A service socket on the rear wall of a robotic mower needs a cover against mud, clippings and water jets. The socket's round flange is 25 mm across and stands 4 mm proud of a flat wall; the cover goes over it, touches the wall, and must stay on through a season's knocks yet come off by hand without a tool. The socket is sealed in itself, so the cover only keeps its contacts clean. We make 30,000 mowers a year with one each.

With no thread or catch on the flange, the cover has to hold by its own stretch, which calls for a soft material: TPE, moulded in one piece. The bore is 24.4 mm, so it stretches by 0.6 mm, or 2.5 %, over the 25 mm flange.

The inside is 4 mm deep, the same as the flange, so the mouth meets the wall as the top lands on the socket. The skirt is 2.8 mm thick at the mouth, which makes the grip firm, and the top is 1.5 mm. The outside is 30 mm, and the rounded rim gives grass little to catch on. With a mouth that lay flat on the wall all round, though, the cap couldn't be relied on to come off by hand: a fingernail would find no gap, and a pinch on the skirt only presses it harder onto the flange. So the mouth's outer edge has a notch for the nail, 12 mm wide, 1.5 mm high and, at its middle, 2 mm deep toward the bore, which leaves 0.8 mm of skirt against the wall there. The cap goes on with the notch down, so that water runs out of it. The parting lies at the mouth, where its line is hidden against the wall; only at the notch does it step up, by 1.5 mm.

The model, in FreeCAD:

```python
"""Socket cap. Grips the flange of the service socket."""

import FreeCAD as App
import Part
from FreeCAD import Vector

SOCKET_CAP_D = 30
NAIL_NOTCH = (12, 2, 1.5)  # width, depth toward the bore, height

corners = [(0, 4), (12.2, 4), (12.2, 0), (SOCKET_CAP_D / 2, 0), (SOCKET_CAP_D / 2 - 0.4, 6), (11, 6), (10.5, 5.5), (0, 5.5)]
points = [Vector(x, 0, z) for x, z in corners]
profile = Part.Face(Part.makePolygon(points + points[:1]))
cap = profile.revolve(Vector(0, 0, 0), Vector(0, 0, 1), 360)

# Round the outer top edge
rim = [e for e in cap.Edges if isinstance(e.Curve, Part.Circle) and abs(e.Curve.Radius - (SOCKET_CAP_D / 2 - 0.4)) < 1e-4]
cap = cap.makeFillet(1.5, rim)

# A fingernail lifts the cap off the wall here; +y points down on the mower
width, depth, height = NAIL_NOTCH
notch = Part.makeBox(width, 2 * depth, 2 * height, Vector(-width / 2, SOCKET_CAP_D / 2 - depth, -height))
cap = cap.cut(notch)

result = cap
Part.show(result)
```
